Please design the floor of a toy's motor cube. Datum: centre of its underside, z up, output toward +x.

It presses on to studs 4.8 across and 1.7 high at 8 mm pitch, four by two. The case stands on it at z = 3.2: 31.8 x 15.8 outside, walls 1.2, corners 1.6. Case notches open downward, flanks leaning 3 degrees a side: four in the long walls at x = ±8, 3.2 wide at z = 5.5; one in the +x wall, 10.8 wide at z = 9.8, under the upper half of an 8.8 bearing.

The gearmotor is 12 wide, 10 high and 21 long, axis at z = 9.8, front plate at x = 7.5. Case ribs hold it from the sides and above. An 8.6 coupler turns in the +x wall. Stall torque is 50 N·mm, plus hand pushes along the shaft.

Children should see the motor but never open the cube. 60,000 a year.

The cube must be see-through and closed for good, so I choose clear polycarbonate, injection moulded, and weld it ultrasonically. Ridges 0.3 high along both sides and the rear melt to make the joint.

Below it is a plate 31.8 x 15.8 x 3.2 with three tubes that grip the studs. A 0.8 lip inside the case wall, and four tabs in its notches, locate the case before welding.

Two cross ribs reach z = 4.8, which is the motor's underside. A rib behind the can and two short stops 0.1 in front of the gearbox take pushes along the shaft; the rear one is backed by the case's end wall.

At +x a tongue fills the notch up to z = 9.7 and carries the lower half of the 8.8 bearing, which leaves the coupler 0.2 play. Its flanks lean 3 degrees to match the notch.

The model, in CadQuery:

```python
"""Motor base."""

import math
import cadquery as cq

PITCH = 8
GAP = 0.1  # each side of a brick stands back from the grid
PLATE_H = 3.2
STUD_D = 4.8
GRIP = 0.02  # interference of studs and axles, which go on and off by hand; the moulds are tuned to it
SEAT_H = 2  # straight depth of a stud seat
TUBE_D = PITCH * math.sqrt(2) - STUD_D + GRIP  # underside tube, between four studs
TUBE_BORE = 4.5  # leaves a wall that fills
DRAFT = 0.6
SHUT_OFF = 3  # lean of a notch's edges, where a mould's halves shut on each other
EDGE = 0.15
LEAD_IN = 0.3
CUBE_WALL = 1.2
MOTOR_CORNER = 1.6
RIB = 1.2
PLAY = 0.1  # on each side of what a case traps
LIP_H = 0.8
TAB_W, TAB_Z = 3, 5.5  # four tabs of the motor cube's base stand in notches of its case
DIRECTOR = 0.3  # height of the ridge that melts in the ultrasonic weld
OUTPUT_Z = 9.8  # motor axis over the cube's underside
COUPLER_D = 8.6
COUPLER_PLAY = 0.2
TONGUE_W = 10.6  # the base's half of the coupler's bearing, at its top
MOTOR_FRONT = 7.5  # the gearbox's front plate, from the cube's middle
MOTOR_W, MOTOR_H = 12, 10  # N10 gear motor
GEARBOX_L, CAN_L = 9, 12
MOTOR_BACK = MOTOR_FRONT - GEARBOX_L - CAN_L


def span(studs):
    return studs * PITCH - 2 * GAP


def seat(studs):
    return (studs - 1) * PITCH + STUD_D - GRIP


def corners(x, y):
    return [(i * x, j * y) for i in (-1, 1) for j in (-1, 1)]


def rounded(length, width, corner):
    return cq.Sketch().rect(length, width).vertices().fillet(corner)


under, end, side = OUTPUT_Z - MOTOR_H / 2, span(4) / 2 - CUBE_WALL / 2 - EDGE / 2, span(2) / 2 - CUBE_WALL / 2
floor = cq.Workplane("XY")
deck = cq.Workplane("XY", origin=(0, 0, PLATE_H))

# the outside of the plate, and the seat under it
room = STUD_D / 2 - GAP
part = (
    cq.Workplane("XY")
    .placeSketch(rounded(span(4), span(2), MOTOR_CORNER))
    .extrude(PLATE_H, taper=DRAFT)
    .faces(">Z")
    .edges()
    .fillet(EDGE)
)
part = part.cut(floor.placeSketch(rounded(seat(4), seat(2), room)).extrude(SEAT_H))
part = part.cut(
    floor.placeSketch(rounded(seat(4) + LEAD_IN, seat(2) + LEAD_IN, room + LEAD_IN / 2)).extrude(LEAD_IN, taper=30)
)

# underside tubes: straight outside where they grip, with a lead-in below, drafted inside
tube = (
    cq.Workplane("XZ")
    .polyline(
        [
            (TUBE_BORE / 2, 0),
            (TUBE_D / 2 - LEAD_IN * math.tan(math.radians(30)), 0),
            (TUBE_D / 2, LEAD_IN),
            (TUBE_D / 2, SEAT_H),
            (TUBE_BORE / 2 - SEAT_H * math.tan(math.radians(DRAFT)), SEAT_H),
        ]
    )
    .close()
    .revolve(360, (0, 0), (0, 1))
)
for x in (-PITCH, 0, PITCH):
    part = part.union(tube.translate((x, 0, 0)))

# a lip that locates the case
long, wide = span(4) / 2 - CUBE_WALL - PLAY, span(2) / 2 - CUBE_WALL - PLAY
lip = deck.placeSketch(rounded(2 * long, 2 * wide, MOTOR_CORNER - CUBE_WALL)).extrude(LIP_H, taper=10)
part = part.union(lip.cut(deck.rect(2 * (long - RIB), 2 * (wide - RIB)).extrude(LIP_H)))

# the motor lies on these
part = part.union(
    deck.pushPoints([(-PITCH, 0), (MOTOR_FRONT - RIB / 2 - PLAY, 0)]).rect(RIB, PITCH - 2).extrude(under - PLATE_H)
)
# stop behind the can, backed by the case's end wall
part = part.union(
    deck.pushPoints([(MOTOR_BACK - PLAY - (RIB - GAP) / 2 + PLAY / 2, 0)])
    .rect(RIB - GAP, PITCH - 2)
    .extrude(under + 1.4 - PLATE_H)
)
# stops in front of the gearbox
part = part.union(
    deck.pushPoints([(MOTOR_FRONT + PLAY + RIB / 2, y * MOTOR_H / 2) for y in (-1, 1)])
    .rect(RIB, 2)
    .extrude(under + 1 - PLATE_H)
)
part = part.union(
    deck.pushPoints(corners(PITCH, side - 2 * GAP)).rect(TAB_W, RIB).extrude(TAB_Z - PLATE_H, taper=DRAFT)
)

# a wall that closes a notch in the case's end; its flanks lean as the notch's do
foot = TONGUE_W + 2 * (OUTPUT_Z - PLATE_H) * math.tan(math.radians(SHUT_OFF))
tongue_h = OUTPUT_Z - PLAY - PLATE_H
tongue = (
    deck.center(end - GAP, 0)
    .rect(CUBE_WALL + GAP, foot + GAP)
    .extrude(tongue_h, taper=DRAFT)
    .intersect(deck.center(end - GAP, 0).rect(PITCH, foot).extrude(tongue_h, taper=SHUT_OFF))
)
coupler = (
    cq.Workplane("YZ", origin=(end - CUBE_WALL, 0, OUTPUT_Z))
    .circle((COUPLER_D + COUPLER_PLAY) / 2)
    .extrude(2 * CUBE_WALL)
)
part = part.union(tongue.cut(coupler))

# energy directors of the weld, along both sides and the rear
for length, places in (
    (2 * PITCH - TAB_W - 1, [(0, y * side) for y in (-1, 1)]),
    (PITCH / 2, corners(1.5 * PITCH, side)),
):
    part = part.union(deck.pushPoints(places).rect(length, 2 * DIRECTOR + GAP).extrude(DIRECTOR, taper=45))
part = part.union(
    deck.pushPoints([(CUBE_WALL / 2 - span(4) / 2, 0)])
    .rect(2 * DIRECTOR + GAP, MOTOR_W)
    .extrude(DIRECTOR, taper=45)
)

result = part
```
